Please design the piece that closes the front of our small motor and carries its 131 g ring magnet. All distances are from the motor's front face.

- Steel can: 26 mm bore for the first 3.5 mm behind the face, then 31 mm.
- Magnet: 26.8 mm outside, 8 mm bore, from 6.5 to 41.5 mm behind, then a 0.3 mm cover with an 8.1 mm bore.
- Winding: a cup turning at 4,800 rpm round the magnet, starting 6 mm behind. It clears magnet and can by 0.35 mm and must never touch them.
- Shaft: 4 mm, right through, in a 4 x 11 x 4 ball bearing from 1.5 mm behind to 2.5 mm ahead. Only its outer ring, 9 mm inside, may be touched.
- Gearbox: centred by a 14 mm bore and held by six M2 screws on a 20 mm circle, which reach 4.5 mm behind.

Torque is 0.105 N m at most, with the motor stalled. We need 3,000 a year.

One turned piece of aluminium 6061-T6 puts bearing, magnet and gearbox pilot on one axis. Aluminium is also non-magnetic, so it draws no flux from the magnet's end.

A 28 mm collar bears behind the can's nose and ends 5 mm back, 1 mm short of the winding. The nose fit has 0.06 mm for adhesive. Bonding does not squeeze the bearing seat, so it can be bored to 10.99 mm for a light press. A 9 mm recess, 1 mm deep, keeps the inner ring free.

The magnet sits on a tube of 7.94 mm, again with room for adhesive, against a 16 mm pedestal. The tube's bore is 4.4 mm: a straight shaft can move 0.2 mm before it touches, less than the winding's 0.35 mm, which guards the winding as the rotor is slid in. It is no guard against a drop: a shaft bent between its bearings tips the cup too, and the cup's open end moves about 2.5 times as far, 0.5 mm by the time the shaft touches. Some 60 N across the winding, 200 times its weight, is enough to make it rub, so a dropped motor must be run and checked for rubbing before use.

The pilot is 13.97 mm. The six M2 holes go through 5 mm of metal, so the screws end 0.5 mm inside.

The model, in CadQuery:

```python
"""Front hub. Bonded in the can's nose, so that the bearing seat keeps its size; its collar and the gearbox shut the nose in."""

import cadquery as cq

LIGHT_PRESS = 0.01  # of a bearing's outer ring, which its preload holds on a shoulder
SLIP = 0.03  # clearance of a pilot
BOND = 0.06  # room for adhesive, on the diameter
EDGE = 0.2  # broken edge
LEAD = 0.3  # lead-in chamfer
M2 = 2
NOSE_BORE = 26
NOSE_WALL = 3.5
MOTOR_PILOT_D, MOTOR_PILOT_L = 14, 2.5
HUB_D, HUB_T, PEDESTAL_D, HUB_RECESS = 28, 5, 16, 1
TUBE_BORE = 4.4  # a straight shaft meets it before the winding can touch magnet or can
MAGNET_BORE = 8
MAGNET_L = 35
MAGNET_Z = -6.5
MAGNET_COVER_T = 0.3
MOTOR_SCREWS = 6
MOTOR_SCREW_CIRCLE = 20
MOTOR_SCREW_ANGLE = 15
TUBE_END_Z = MAGNET_Z - MAGNET_L - MAGNET_COVER_T


class Bearing:
    def __init__(self, bore, outside, width, inner_land, outer_land):
        self.bore = bore
        self.outside = outside
        self.width = width
        self.inner_land = inner_land  # outside of the inner ring
        self.outer_land = outer_land  # bore of the outer ring, and of the shoulder that it bears on


MOTOR_BEARING = Bearing(4, 11, 4, 6.2, 9)  # 694-2Z
FRONT_BEARING_Z = MOTOR_PILOT_L - MOTOR_BEARING.width


def chamfered(corners):
    """The points (r, z) of a half section from its corners (d, z) or (d, z, chamfer)."""
    points = [cq.Vector(c[0] / 2, c[1]) for c in corners]
    out = []
    for k, (corner, p) in enumerate(zip(corners, points)):
        ways = [(points[k - 1] - p), (points[(k + 1) % len(points)] - p)]
        out += [p + way.normalized() * corner[2] for way in ways] if len(corner) > 2 else [p]
    return [(p.x, p.y) for p in out]


HUB_SECTION = [
    (MOTOR_BEARING.outside - LIGHT_PRESS, MOTOR_PILOT_L, LEAD), (MOTOR_PILOT_D - SLIP, MOTOR_PILOT_L, LEAD), (MOTOR_PILOT_D - SLIP, 0),
    (NOSE_BORE - BOND, 0, LEAD), (NOSE_BORE - BOND, -NOSE_WALL), (HUB_D, -NOSE_WALL, EDGE), (HUB_D, -HUB_T, EDGE),
    (PEDESTAL_D, -HUB_T), (PEDESTAL_D, MAGNET_Z, EDGE), (MAGNET_BORE - BOND, MAGNET_Z), (MAGNET_BORE - BOND, TUBE_END_Z, LEAD),
    (TUBE_BORE, TUBE_END_Z, 2 * LEAD), (TUBE_BORE, FRONT_BEARING_Z - HUB_RECESS), (MOTOR_BEARING.outer_land, FRONT_BEARING_Z - HUB_RECESS),
    (MOTOR_BEARING.outer_land, FRONT_BEARING_Z), (MOTOR_BEARING.outside - LIGHT_PRESS, FRONT_BEARING_Z)]

hub = (
    cq.Workplane("XZ")
    .polyline(chamfered(HUB_SECTION))
    .close()
    .revolve(360, (0, 0, 0), (0, 1, 0))
)
screw_holes = (
    cq.Workplane("XY")
    .polarArray(MOTOR_SCREW_CIRCLE / 2, MOTOR_SCREW_ANGLE, 360, MOTOR_SCREWS)
    .circle(M2 / 2)
    .extrude(-HUB_T)
)

result = hub.cut(screw_holes)
```
